This piece roofs a folding quadcopter and holds its four arms on their hinges, folded, or open against 5.6 N mm of motor torque. From the floor, x forward, posts stand at (29.8, ±22.5) and (60, ±16), tops at z 45.75, and (-24.2, ±22.5), top z 24.25; each has a 3.3 to 3.5 mm recess, 1 mm deep, bored through. Arm eyes of 4.6 mm radius turn on the first and last pairs; their feet, 2 mm high from z 38.2 and 16.7, have 45° inner notches, 0.75 mm deep, that keep a follower lifted 0.25 mm. The lower shell's rim is at z 47.7 in front, 49.9 amidships, 24.5 behind. A button 8.3 mm across (x 14.5), a light strip 22.3 x 4.6 mm (x -6.8) and a tail light 13.9 x 4.8 mm must show; a 28 mm wide battery, its top edges chamfered by 1.8 mm, enters the tail below z 33.3. Yearly: 200,000.

The roof has to act as a spring as well as a lid, so I mould it in ABS with 1.1 mm walls and make the arm catches part of it. Four separate springs would mean 800,000 more pieces a year.

Each catch is a hanging tongue, 9 mm wide, 1.0 mm thick at its tip and 1.8 mm higher up, with 0.8 mm radii at its root. Its rib enters the notch. At an estimated 7.5 N/mm, the 0.25 mm lift gives 7.5 x 0.25 x 4.2 = 8 N mm, above the motor's 5.6.

Six bosses, 3.2 mm across, reach 1 mm into the posts and take screws from below, so no heads show on top. Crossed ribs, 1 mm thick, keep the arm eyes down.

Inside, flat seats at z 52.8 surround the openings for button and strip. At the rear end of the strip's seat the roof's curved inner face, left alone, would hang down to about z 52.6 and hold the strip's 1.5 mm flange almost 0.2 mm off. So I cut that patch flat at z 52.8, which leaves 1.2 mm of roof. The tail window sits in a leaning face and needs a slide in the mould.

The model, in CadQuery:

```python
"""Top shell."""

import math
import cadquery as cq

WALL = 1.1
DRAFT = 1.0
SHUT_DRAFT = 3                              # edges of windows at which the mould's halves shut on each other
COVE_R, RIB_R = 0.55, 0.3                   # inside corners between walls, and at the roots of ribs
FRONT_SEAM, SIDE_SEAM, REAR_SEAM = 47.7, 49.9, 24.5
SEAM_STEPS = (15, 14, -5, -9.6)             # x where the seam climbs to the roof's edge, and where it falls to the rear shoulder
WAIST = 19.5
HOOD = [(80, 0, 50), (76, 15, 2.5), (64.8, 25.2, 2.5), (24.2, 28.6, 1.8)]
HULL = HOOD + [(15.2, WAIST, 0.6), (-23, WAIST, 25), (-50, 10.5, 0)]
HIP = [(-11.6, 17.2, 0), (-20.5, 28.4, 1.5), (-34.6, 28.4, 1.5), (-48, 12, 0)]
CROWN = [                                   # x, height in the middle, y and height of the crease, slope of the facet beside it
    (-52, 43.4, 9.6, 42.9, 0.55), (-40, 49.5, 11.4, 48.9, 0.6), (-27, 53, 13, 52.2, 0.62), (-12, 54.6, 14.1, 53.6, 0.54),
    (4, 55.3, 14.7, 54.4, 0.42), (20, 55.6, 15, 54.6, 0.34), (36, 55.5, 15, 54.5, 0.31), (52, 54.8, 15, 53.9, 0.28),
    (67, 53.5, 14.9, 52.8, 0.26), (82, 51.3, 14.5, 50.8, 0.25)]
HIP_TOP, HIP_EDGE = 31.6, 28                # the rear shoulders rise inward from this height at this y
HIP_SLOPES = [(-50, 0.17), (-37, 0.38), (-24, 0.54), (-10, 0.64)]
TAIL_TOP = (-41.2, 48.5)
TAIL_KNEE = (-44, 33.5)
TAIL_SEAM_X = -44.2
BELLY_SEAM = 21.5
EDGE_R, SOFT_R = 0.8, 0.5
TAIL_FLAT, TAIL_BEVEL = [(7.2, 0, 50), (5.9, 12.2, 1.5), (-20, 11, 0)], 32     # half of the flat (up, across, radius) that a bevel of this angle leaves round the tail's window
HIP_BLEND = 2
GROOVE_X, GROOVE_PITCH, GROOVE_DEPTH = -25.4, 1.8, 0.25
BUTTON_X, BUTTON_D = 14.5, 8.8
STRIP_X, STRIP_L, STRIP_W = -6.8, 22.5, 4.8
SEAT_Z = 52.8                               # flat seat inside the top shell for button and strip
TAIL_LENS_Z, TAIL_LENS_W, TAIL_LENS_H = 41.2, 14.2, 5.4
NOSE_LENS_X = 74.2
NOSE_SCREW = (60, 16)
PILOT_D = 1.1
BOSS_D = 3.2
LONG = 5
SEAT = 1.0                                  # plastic under a screw's head
SPIGOT = 1.0                                # the top shell's bosses enter the posts this far
FRONT_HINGE, FRONT_Z, FRONT_HEADING = (29.8, 22.5), 35.5, 66.5
REAR_HINGE, REAR_Z, REAR_HEADING = (-24.2, 22.5), 14, 118
ROOT_Z0 = 2.7
ROOT_Z1 = 10.2
EYE_R = 4.6
EYE_PLAY = 0.1
DETENT_ANGLE = 152
DETENT_DEPTH = 0.75
DETENT_FLANK = 45
TONGUE_W, TONGUE_T, TONGUE_Z = 9, (1.0, 1.8), (ROOT_Z0 + 0.2, 18)     # at its tip and where its taper ends
TONGUE_ROOT, TONGUE_R, TONGUE_EDGE = 17, 0.8, 0.4       # height of its root, the radius round the root and that along its edges
PACK_X = (-44.8, 30.5)
PACK_HALF = 14
PACK_Z = (BELLY_SEAM, 33.3)
PACK_KEY = 1.8
TUNNEL_HALF, TUNNEL_Z, TUNNEL_X = PACK_HALF + 0.2, PACK_Z[1] + 0.2, (-37, PACK_X[1] + 0.2)


def tan(degrees):
    return math.tan(math.radians(degrees))


def polar(r, degrees):
    return r * math.cos(math.radians(degrees)), r * math.sin(math.radians(degrees))


def turned(corners, degrees, to=(0, 0)):
    c, s = polar(1, degrees)
    return [(to[0] + x * c - y * s, to[1] + x * s + y * c, *r) for x, y, *r in corners]


def both_sides(half):
    return half + [(x, -y, r) for x, y, r in reversed(half) if y]


def oblong(x0, x1, y0, y1, r=0):
    return [(x1, y0, r), (x1, y1, r), (x0, y1, r), (x0, y0, r)]


def outline(corners, z=0, inset=0):
    """A closed wire through corners (x, y, radius), moved inward by inset."""
    spots = [cq.Vector(c[0], c[1], z) for c in corners]
    hand = math.copysign(1, sum(a.cross(b).z for a, b in zip(spots, spots[1:] + spots[:1])))
    bends = []
    for k, corner in enumerate(corners):
        come, go = (spots[k] - spots[k - 1]).normalized(), (spots[(k + 1) % len(spots)] - spots[k]).normalized()
        turn = math.atan2(come.cross(go).z, come.dot(go))
        left = cq.Vector(0, 0, 1).cross(come + go).normalized()
        tip = spots[k] + left * (hand * inset / math.cos(turn / 2))
        r = max(corner[2] - inset * hand * math.copysign(1, turn), 0.2) if len(corner) > 2 and corner[2] else 0
        run = r * math.tan(abs(turn) / 2)
        bends.append((tip - come * run, tip + left * math.copysign(r / math.cos(turn / 2) - r, turn), tip + go * run, r))
    edges = []
    for (start, middle, end, r), following in zip(bends, bends[1:] + bends[:1]):
        if r:
            edges.append(cq.Edge.makeThreePointArc(start, middle, end))
        if (following[0] - end).Length > 1e-6:
            edges.append(cq.Edge.makeLine(end, following[0]))
    return cq.Wire.assembleEdges(edges)


def tapered(corners, z0, z1, draft=DRAFT, true_at=None, inset=0):
    """A drafted extrusion that has its outline at z0 (or true_at) and narrows toward z1."""
    lean = math.copysign(1, z1 - z0) * tan(draft)
    start = z0 if true_at is None else true_at
    return cq.Solid.makeLoft([outline(corners, z, inset + (z - start) * lean) for z in sorted((z0, z1))], True)


def pin(at, d, z0, z1, draft=0.6):
    """A round boss or core pin, d across at z0, that narrows toward z1."""
    foot, way = cq.Vector(at[0], at[1], z0), cq.Vector(0, 0, math.copysign(1, z1 - z0))
    height = abs(z1 - z0)
    if draft:
        return cq.Solid.makeCone(d / 2, d / 2 - height * tan(draft), height, foot, way)
    return cq.Solid.makeCylinder(d / 2, height, foot, way)


def across(profile, inset=0, y=(-60, 60)):
    """A side profile (x, z), extruded across the body."""
    place = cq.Location(cq.Plane.named("XZ", (0, y[0], 0)))
    return cq.Solid.extrudeLinear(outline(profile, 0, inset).moved(place), [], cq.Vector(0, y[1] - y[0], 0))


def gable(out=0):
    """All that lies under the pack's two top chamfers, moved outward."""
    ridge = PACK_HALF + PACK_Z[1] - PACK_KEY + out * math.sqrt(2)
    place = cq.Location(cq.Plane.named("YZ", (-100, 0, 0)))
    return cq.Solid.extrudeLinear(outline([(ridge + 10, -10), (0, ridge), (-ridge - 10, -10)]).moved(place), [], cq.Vector(200, 0, 0))


def normals(edge, part):
    """The normals, at an edge's middle, of the faces that meet there."""
    at = edge.positionAt(0.5)
    return [f.normalAt(at) for f in part.val().Faces() if any(edge.isSame(e) for e in f.Edges())]


def creases(part, where):
    """The edges at which a part's faces turn inward by more than 30 degrees; where picks them by their middles."""
    def turns_inward(edge):
        at = edge.positionAt(0.5)
        if not where(at):
            return False
        a, *b = normals(edge, part)
        # just beside an inside corner, square to its bisector, there is material
        return bool(b) and math.degrees(a.getAngle(b[0])) > 30 and part.val().isInside(at + (a - b[0]) * 0.02)

    return part.edges().filter(turns_inward)


def near(at, spots, reach):
    """True within reach of one of the spots, seen from above."""
    return any(math.hypot(at.x - x, at.y - y) < reach for x, y, *_ in spots)


def blunt(corners, r):
    """The outline with no radius under r."""
    return [(x, y, max(radius, r) if radius else 0) for x, y, radius in corners]


def bow(start, middle, end):
    return cq.Edge.makeBezier([start, middle * 2 - (start + end) * 0.5, end])


def pair(x, y):
    return [(x, y), (x, -y)]


CORNERS = [((x, side * y), z, side * heading, hand) for (x, y), z, heading, side, hand in (
    (FRONT_HINGE, FRONT_Z, FRONT_HEADING, -1, 1), (FRONT_HINGE, FRONT_Z, FRONT_HEADING, 1, -1),
    (REAR_HINGE, REAR_Z, REAR_HEADING, 1, 1), (REAR_HINGE, REAR_Z, REAR_HEADING, -1, -1))]
POST_TOPS = [z + ROOT_Z1 + EYE_PLAY / 2 for _, z, *_ in CORNERS]


def at_corner(k, corners):
    """An outline in an arm's own frame (hinge at the origin, x toward the motor), laid at corner k of the body and mirrored where hand is -1."""
    hinge, _, heading, hand = CORNERS[k]
    return turned([(x, hand * y, *r) for x, y, *r in corners], heading, hinge)


def roof(inset, facets):
    """The shallow arch of the crown, or the two flat facets that cut it off at the creases."""
    sections = []
    for x, top, y, z, slope in CROWN:
        top, z = (height - inset * (0.9 + 0.62 * slope) for height in (top, z))
        eaves = z - (32 - y) * slope
        if facets:
            marks = [cq.Vector(x, -32, eaves), cq.Vector(x, -5, z + (y - 5) * slope), cq.Vector(x, 5, z + (y - 5) * slope), cq.Vector(x, 32, eaves)]
            tangents = [cq.Vector(0, 1, slope)] * 2 + [cq.Vector(0, 1, -slope)] * 2
            line = cq.Edge.makeSpline(marks, tangents=tangents, parameters=[-32, -5, 5, 32], scale=False)
        else:
            line = bow(*[cq.Vector(x, a, top - (top - z) * (a / y) ** 2) for a in (-32, 0, 32)])
        rest = cq.Wire.makePolygon([line.endPoint(), cq.Vector(x, 32, 10), cq.Vector(x, -32, 10), line.startPoint()])
        sections.append(cq.Wire.assembleEdges([line, *rest.Edges()]))
    return cq.Solid.makeLoft(sections)


def hip(inset, side, low):
    """A rear shoulder under its twisted roof."""
    sections = [cq.Wire.makePolygon([cq.Vector(x, side * y, z) for y, z in (
        (8, HIP_TOP - inset * 1.2 + (HIP_EDGE - 8) * slope), (31, HIP_TOP - inset * 1.2 + (HIP_EDGE - 31) * slope), (31, 10), (8, 10))], close=True)
        for x, slope in HIP_SLOPES]
    shoulder = (
        cq.Workplane(obj=cq.Solid.makeLoft(sections))
        .intersect(tapered(blunt(both_sides(HIP), 2.2 * inset), low, 48, 3, REAR_SEAM, inset))
    )
    if inset in (0, WALL):
        shoulder = (
            shoulder.faces(">Z").edges()
            .filter(lambda e: max(abs(v.Y) for v in e.Vertices()) > WAIST + 1)
            .fillet(COVE_R if inset else SOFT_R)
        )
    return shoulder


TAIL_LEAN = math.degrees(math.atan2(TAIL_TOP[0] - TAIL_KNEE[0], TAIL_TOP[1] - TAIL_KNEE[1]))
TAIL_FACE = cq.Location(cq.Plane(
    origin=(TAIL_KNEE[0] + (TAIL_LENS_Z - TAIL_KNEE[1]) * tan(TAIL_LEAN), 0, TAIL_LENS_Z), xDir=(0, 1, 0), normal=(1, 0, -tan(TAIL_LEAN))))


def top_skin(inset=0):
    """The top shell as a solid, or the room at inset under its skin."""
    low = REAR_Z + ROOT_Z0 - inset
    tail = [(100, 0), (100, 70), (TAIL_KNEE[0] + (70 - TAIL_KNEE[1]) * tan(TAIL_LEAN), 70), TAIL_KNEE, (2 * TAIL_SEAM_X - TAIL_KNEE[0], 2 * REAR_SEAM - TAIL_KNEE[1]), (-45, 0)]
    skin = (
        cq.Workplane(obj=tapered(both_sides(HULL), low, 64, true_at=FRONT_SEAM, inset=inset))
        .intersect(roof(inset, facets=True))
    )
    if inset in (0, WALL):
        skin = (
            skin.edges()
            .filter(lambda e: e.BoundingBox().zmin > 38 and e.BoundingBox().xmax > inset - 49 and is_rim(e, skin))
            .fillet(COVE_R if inset else EDGE_R)
        )
    skin = skin.intersect(roof(inset, facets=False)).intersect(across(tail, inset))
    if inset in (0, WALL):
        skin = (
            skin.edges()
            .filter(lambda e: e.BoundingBox().xmin > NOSE_LENS_X - inset and e.BoundingBox().zmin > FRONT_SEAM and is_rim(e, skin))
            .fillet(SOFT_R)
        )
    bevel = tapered(turned(both_sides(TAIL_FLAT), 90), -0.5, 130, TAIL_BEVEL - 90, 0)
    skin = skin.intersect(bevel.moved(TAIL_FACE * cq.Location((0, 0, inset / polar(1, TAIL_BEVEL)[0]))))
    for side in (1, -1):
        skin = skin.union(hip(inset, side, low).intersect(across(tail, inset)))
    if not inset:                           # the shoulders blend into the flanks
        skin = (
            skin.edges()
            .filter(lambda e: e.Length() > 2 and all(HIP_TOP + 3.5 < v.Z < TAIL_LENS_Z - 2 for v in e.Vertices()))
            .filter(lambda e: TAIL_FLAT[1][1] < abs(e.positionAt(0.5).y) < WAIST + 0.4)
            .fillet(HIP_BLEND)
        )
    return skin


def is_rim(edge, part):
    """True for an edge between a wall and the roof."""
    ups = sorted(n.z for n in normals(edge, part))
    return ups[0] < 0.2 and ups[-1] > 0.6


def under_seam():
    return across([(-90, -40), (120, -40), (120, FRONT_SEAM), *zip(SEAM_STEPS, (FRONT_SEAM, SIDE_SEAM, SIDE_SEAM, REAR_SEAM)), (-90, REAR_SEAM)], y=(-80, 80))


def pack_mouth():
    return tapered(oblong(-90, TUNNEL_X[0], -TUNNEL_HALF, TUNNEL_HALF), REAR_SEAM - 2, TUNNEL_Z, SHUT_DRAFT, TUNNEL_Z - PACK_KEY, 0.1).intersect(gable(0.2))


def tail_window(out=2):
    window = outline(oblong(-TAIL_LENS_W / 2, TAIL_LENS_W / 2, -TAIL_LENS_H / 2, TAIL_LENS_H / 2, 0.4))
    return cq.Solid.extrudeLinear(window.moved(TAIL_FACE * cq.Location((0, 0, WALL + 0.1))), [], cq.Vector(-out - WALL, 0, 0))


def vee(aside=0, r=0.5, reach=1.2):
    """The detent's rib or notch; it points at the hinge from the x axis."""
    crest = EYE_R - DETENT_DEPTH
    apex = crest + r - r / polar(1, DETENT_FLANK)[0]
    half = (crest + reach - apex) / tan(DETENT_FLANK)
    return [(apex, aside, r), (crest + reach, aside - half, 0), (crest + reach, aside + half, 0)]


def at_detent(k, corners):
    """An outline whose x axis points from the hinge to the tongue, laid at corner k of the body."""
    return at_corner(k, turned(corners, DETENT_ANGLE))


def tongue(k):
    """A tapered spring, drawn unbent. A front one is rooted on the roof, a rear one on a web to the screw boss.."""
    tip, top, root = (CORNERS[k][1] + z for z in (*TONGUE_Z, TONGUE_ROOT))
    back, lean = EYE_R + 0.15 + TONGUE_T[0], (top - tip) * tan(0.55)
    sections = [at_detent(k, oblong(back + grow - t, back + grow, -TONGUE_W / 2 - grow, TONGUE_W / 2 + grow, TONGUE_EDGE)) for t, grow in zip(TONGUE_T, (0, lean))]
    spring = (
        cq.Workplane(obj=cq.Solid.makeLoft([outline(section, z) for section, z in zip(sections, (tip, top))], True))
        .union(tapered(sections[1], top, 57, -0.55))
    )
    if root < HIP_TOP:
        spring = spring.union(tapered(at_detent(k, oblong(1, EYE_R, -1, 1)), root, 57, -0.55))
        spring = creases(spring, lambda at: True).fillet(TONGUE_R)
    return spring


def tongue_rib(k):
    """Bears on a notch's flank in the arm's eye, and runs out in the radius at the tongue's root.."""
    hinge, z, *_ = CORNERS[k]
    tip = z + TONGUE_Z[0]
    lead_in = pin(hinge, 2 * (EYE_R - DETENT_DEPTH + 0.6), tip - 0.1, tip + 0.6, 45)       # lets the rib ride on to the cam as the shells close
    return tapered(at_detent(k, vee()), tip, z + TONGUE_ROOT + RIB_R, -0.55).cut(lead_in)


POSTS = [(*hinge, top) for (hinge, *_), top in zip(CORNERS, POST_TOPS)] + [(*at, POST_TOPS[0]) for at in pair(*NOSE_SCREW)]
SHELL_SCREWS = [(x, y, top - SPIGOT) for x, y, top in POSTS]


def grooves():
    """Three upright grooves in each rear shoulder."""
    y, lean = HIP[1][1] - tan(3), tan(3) * (39 - REAR_SEAM)
    return [cq.Solid.makeLoft([outline(oblong(x - w, x + w, *sorted((side * floor, side * 31))), z) for z, w, floor in ((REAR_SEAM + 1, 0.27, y - GROOVE_DEPTH), (40, 0.42, y - GROOVE_DEPTH - lean))], True)
            for side in (1, -1) for x in (GROOVE_X - GROOVE_PITCH, GROOVE_X, GROOVE_X + GROOVE_PITCH)]


# bosses, crossed ribs that brace them and keep the arms' eyes down, tongues and seats
inside = cq.Workplane()
for x, y, z in SHELL_SCREWS:
    inside = inside.union(cq.Workplane(obj=pin((x, y), BOSS_D, z, 57, -0.6)).faces("<Z").edges().chamfer(0.3))
for x, y, top in POSTS[:4]:
    for angle in (45, 135):
        inside = inside.union(tapered(turned(oblong(-3.4, 3.4, -0.5, 0.5, 0.4), angle, (x, y)), top, 57, -0.55))
for k in range(4):
    inside = inside.union(tongue(k))
for side in (1, -1):                    # the rear tongues join the wall above the shoulders
    inside = inside.union(tapered(oblong(REAR_HINGE[0] - TONGUE_W / 2, REAR_HINGE[0] + TONGUE_W / 2, *sorted((side * (WAIST - 2), side * WAIST))), HIP_TOP + 4, 57, -0.55))
inside = (
    inside
    .union(tapered(oblong(STRIP_X - STRIP_L / 2 - 1.8, STRIP_X + STRIP_L / 2 + 1.8, -4.2, 4.2, 2), SEAT_Z, 57, -3))
    .union(pin((BUTTON_X, 0), BUTTON_D + 2.8, SEAT_Z, 57, -3))
)
for x, y, z in SHELL_SCREWS:
    inside = inside.cut(pin((x, y), PILOT_D, z, z + LONG - SEAT + 0.6, 0))
inside = inside.intersect(top_skin(WALL / 2))

shell = top_skin().cut(top_skin(WALL)).cut(under_seam()).cut(pack_mouth()).union(inside)
shell = creases(shell, lambda at: at.z > SEAT_Z - 2 and (near(at, [(STRIP_X, 0), (BUTTON_X, 0)], STRIP_L / 2 + 2.5) or near(at, POSTS[4:], BOSS_D))).fillet(RIB_R)
front_roots = creases(shell, lambda at: at.z > FRONT_SEAM and near(at, POSTS[:2], EYE_R + 3) and abs(at.y) < FRONT_HINGE[1] - EYE_R + 1.2)
shell = front_roots.fillet(TONGUE_R)
for k in range(4):
    shell = shell.union(tongue_rib(k))
for opening in (tail_window(), *grooves()):
    shell = shell.cut(opening)
# The roof's curve would hang into the rear end of the strip's seat: cut flat, with 0.2 of room round the strip's flange
shell = shell.cut(tapered(oblong(STRIP_X - STRIP_L / 2 - 1.7, STRIP_X + STRIP_L / 2 + 1.7, -4.1, 4.1, 2), SEAT_Z, SEAT_Z - 1, -3))
windows = (
    cq.Workplane("XY", origin=(0, 0, SEAT_Z - 1))
    .moveTo(BUTTON_X, 0).circle(BUTTON_D / 2)
    .moveTo(STRIP_X, 0).slot2D(STRIP_L, STRIP_W)
    .extrude(6)
)

result = shell.cut(windows)
```
